- The left wall of a small wooden cradle that carries a clock. It ties the other boards together.
- Datum: the cradle's front face (y, running back) and the table (z).
- The cradle is 156 mm wide outside, 86 mm deep and 96 mm high under its cap.
- Front board: its 6 mm lip covers this wall's front end.
- Support: 22 mm thick, y = 48 to 70, from z = 9 up to the top. It carries about 15 N.
- Back board: 6 mm thick, y = 80 to 86, full height.
- Bottom: 4 mm thick, z = 5 to 9.
- These three boards can be cut to any length.
- A cap strip covers the top edge, and a moulding 27 mm high covers the foot of the outer face.
- Indoors; the joints should not show. 400 left walls a year.

Butt joints would leave the support, and the bottom under it, hanging on glue alone, so the boards are let into the wall. Oak 10 mm thick allows housings 5 mm deep and keeps 5 mm behind them.

The wall is 80 mm long, from the front board's lip to the back, and 96 mm high. Three housings match the boards: 22 mm wide for the support, 6 mm at the rear edge for the back, and 4 mm for the bottom. The support's housing holds the board on both faces, so it stays upright while the glue sets and can't tip under the clock.

Every housing runs out at the ends, so the router passes straight through and leaves no round corner to chisel out. The cap hides the openings at the top and the front board's lip hides the one in front. The wall is glued up with the rest, then stained and varnished.

The model, in OpenSCAD:

```openscad
// Left side, lying on its outer face. The inner face is z = 0; hand is 1 for the left side and -1 for the right.
//
// x runs back from the wall's front end, 6 mm behind the cradle's front face, and y is the height above the table.

$fn = 96;

BOX_D = 86;
BOX_H = 96;
SUPPORT_Y = 48;
SUPPORT_T = 22;
BACK_T = 6;
SIDE_T = 10;
FRONT_LIP = 6;
HOUSING = 5;
BOTTOM_Z = 5;
BOTTOM_T = 4;
SIDE_L = BOX_D - FRONT_LIP;

hand = 1;
eps = 0.01;

// From, to along the side, and from, to in height: for the support, the back and the bottom
y = SUPPORT_Y - FRONT_LIP;
side_housings = [
    [y, y + SUPPORT_T, -eps, BOX_H + eps],
    [SIDE_L - BACK_T, SIDE_L + eps, -eps, BOX_H + eps],
    [-eps, SIDE_L + eps, BOTTOM_Z, BOTTOM_Z + BOTTOM_T]
];

module housing(y0, y1, z0, z1) {
    translate([y0, z0, -HOUSING])
        cube([y1 - y0, z1 - z0, HOUSING + eps]);
}

module side() {
    difference() {
        translate([0, 0, -SIDE_T])
            cube([SIDE_L, BOX_H, SIDE_T]);
        for (h = side_housings)
            housing(h[0], h[1], h[2], h[3]);
    }
}

mirror([hand < 0 ? 1 : 0, 0, 0])
    side();
```
